- Purpose: steer the tip of a 0.25 mm brass wire, carried by a water jet up to 0.75 mm off axis, into a diamond die. The wire may also be threaded the other way.
- Front neighbour: the die's flat face, with a 0.6 mm mouth on the axis.
- Around it: a plastic bore of 3.3 mm, entered from the rear.
- Behind it: a plastic lip, 1.4 mm from the die's face, that reaches in to 2.9 mm diameter and holds this part down.
- A jammed wire can push the die against it with 45 N.
- Must not conduct, and must stand constant rubbing by wire in deionised water.
- Need: 8,000 a year.

Rubbing wire and the need to insulate point to a ceramic. Zirconia is pressed from powder and fired, then ground outside and polished in the cone. The shape therefore has no undercut across the press direction.

The cone opens to 3 mm, so a tip 0.75 mm off axis lands well inside it. It narrows to a 0.5 mm throat. That is 0.1 mm less than the die's mouth, so the tip drops into a wider hole even if the part sits 0.01 mm off centre. In front of the throat a relief widens to 0.7 mm at the die, 0.1 mm more than the mouth, so a wire coming back finds no step. The throat's edges are rounded to 0.1 mm.

Outside it measures 3.28 mm, which slips into the bore, with a 0.1 mm chamfer at the leading end. The rear rim is left square for the lip to bear on: 45 N there is 33 MPa, little for the ceramic.

The model, in OpenSCAD:

```openscad
// Funnel.

$fn = 96;

SEAT_D = 3.3;  // the plastic bore round this part
COLLAR_PLAY = 0.02;  // in that bore, on the diameter
COLLAR_LAND = 0.2;
COLLAR_RELIEF = 0.1;
COLLAR_CHAMFER = 0.1;
FUNNEL_LENGTH = 1.4;
FUNNEL_THROAT = 0.5;
FUNNEL_MOUTH = 3;

// Points of an arc about [x, z], from angle a to angle b
function arc(x, z, r, a, b, steps = 12) =
    [for (i = [0 : steps]) let (t = a + (b - a) * i / steps) [x + r * cos(t), z + r * sin(t)]];

// Cone, throat and a relief that is wider than the diamond's mouth: a wire from either end meets no ledge.
// Both ends of the throat are rounded with the radius COLLAR_RELIEF.
function collar_bore(length, throat, mouth) =
    let (
        r = COLLAR_RELIEF,
        flare = atan2((mouth - throat) / 2, length - COLLAR_LAND),  // cone's half angle
        x = throat / 2 + r
    )
    concat(
        [[mouth / 2, length]],
        arc(x, COLLAR_LAND - r * tan(flare / 2), r, 180 - flare, 180),
        arc(x, COLLAR_RELIEF + r * tan(45 / 2), r, 180, 225),
        [[throat / 2 + COLLAR_RELIEF, 0]]
    );

COLLAR_R = (SEAT_D - COLLAR_PLAY) / 2;
FUNNEL_BORE = collar_bore(FUNNEL_LENGTH, FUNNEL_THROAT, FUNNEL_MOUTH);
FUNNEL_OUTSIDE = [[COLLAR_R - COLLAR_CHAMFER, 0], [COLLAR_R, COLLAR_CHAMFER], [COLLAR_R, FUNNEL_LENGTH]];

module collar(bore, outside) {
    rotate_extrude()
        polygon(concat(bore, outside));
}

collar(FUNNEL_BORE, FUNNEL_OUTSIDE);
```
